The cap closes the top of a bottle jack: it screws onto the cylinder, clamps the oil reservoir, guides and seals the 29.9 mm ram, and stops the piston should it pass its spill hole. From the cylinder's top end, on which the cap seats with 250 Nm, an M45 x 1.5 thread runs from 5.5 to 16.5 mm down below a plain 43 mm end, a 2 mm vent from above the piston comes out at 3.5 mm and must reach the reservoir, and the reservoir's 52.5 mm neck lies 1.2 mm down under a rubber ring 59.2 mm across. Light springs push the ram back, so seal drag must be low; the ram's 34 mm saddle comes down to 28 mm above the seat, and 4,000 caps a year go to damp garages.

A sand casting in ductile iron brings the hexagon with it, which would otherwise be milled, and iron runs well against the ram. The hexagon is 50 mm across flats for the 250 Nm, with 2° of draft. The cap ends 15 mm above its seat, 13 mm short of the saddle.

Thread, seat and 30 mm ram bore are turned in one chucking, so the ram runs true to the cylinder. The bore's groove is 1.55 mm deep for a 1.8 mm O-ring. With the ram's play that squeezes it only 12%, which keeps drag low.

A 62 mm flange covers the rubber ring, and a 52 mm spigot, 16 mm long, carries the thread down through the neck. Above the thread a 46.2 mm relief forms an open ring round the cylinder's end. The vent therefore connects with the cap's own 2 mm hole at whatever angle the cap comes tight. The outside is painted.

CAD program (CadQuery, mm):

```python
"""Cap."""

from math import cos, pi, sin

import cadquery as cq

draft_angle = 2
cyl_d = 45
cap_d = 62
cap_t = 6
cap_af = 50
cap_h = 15
spigot_d, spigot_h, relief_d, relief_w, cap_seal_z, vent_d, vent_z = 52, 16, 46.2, 5, 6, 2, -3.5
ram_d = 30
cap_cord = 1.8
groove_depth, groove_w = {1.5: 1.15, 1.8: 1.55, 2: 1.6, 2.65: 2.35}, {1.5: 2, 1.8: 2.4, 2: 2.7, 2.65: 3.6}  # O-ring grooves by cord


def turned(*outline):
    """A round piece from its (radius, z) outline."""
    return cq.Workplane("XZ").polyline(outline).close().revolve(360, (0, 0), (0, 1))


def cap_casting():
    """The cap as cast; z = 0 is the face that clamps the reservoir."""
    flange = (
        cq.Workplane("XY")
        .circle(cap_d / 2)
        .extrude(cap_t, taper=draft_angle)
        .faces(">Z").edges().fillet(1.5)
    )
    corner_r = cap_af / 2 / cos(pi / 6)
    corners = [(corner_r * cos(i * pi / 3), corner_r * sin(i * pi / 3)) for i in range(6)]
    flats = cq.Sketch().polygon(corners + corners[:1]).vertices().fillet(4)
    hexagon = (
        cq.Workplane("XY", origin=(0, 0, cap_t))
        .placeSketch(flats)
        .extrude(cap_h - cap_t, taper=draft_angle)
    )
    return flange.union(hexagon)


cap = cap_casting()
cap = cap.cut(turned((cap_af / 2 - 2, cap_h), (cap_d / 2, cap_h - 4), (cap_d / 2, cap_h)))
cap = cap.union(cq.Workplane("XY").circle(spigot_d / 2).extrude(-spigot_h))
guide, groove, seal_top = ram_d / 2, ram_d / 2 + groove_depth[cap_cord], cap_seal_z + groove_w[cap_cord]
cap = cap.cut(turned((0, -spigot_h), (cyl_d / 2, -spigot_h), (cyl_d / 2, -relief_w), (relief_d / 2, -relief_w), (relief_d / 2, 0), (guide, 0), (guide, cap_seal_z),
                     (groove, cap_seal_z), (groove, seal_top), (guide, seal_top), (guide, cap_h), (0, cap_h)))
vent = cq.Workplane("XZ", origin=(0, spigot_d / 2 + 1, vent_z)).circle(vent_d / 2).extrude(5)
cap = cap.cut(vent)  # vents the room above the piston

result = cap
```
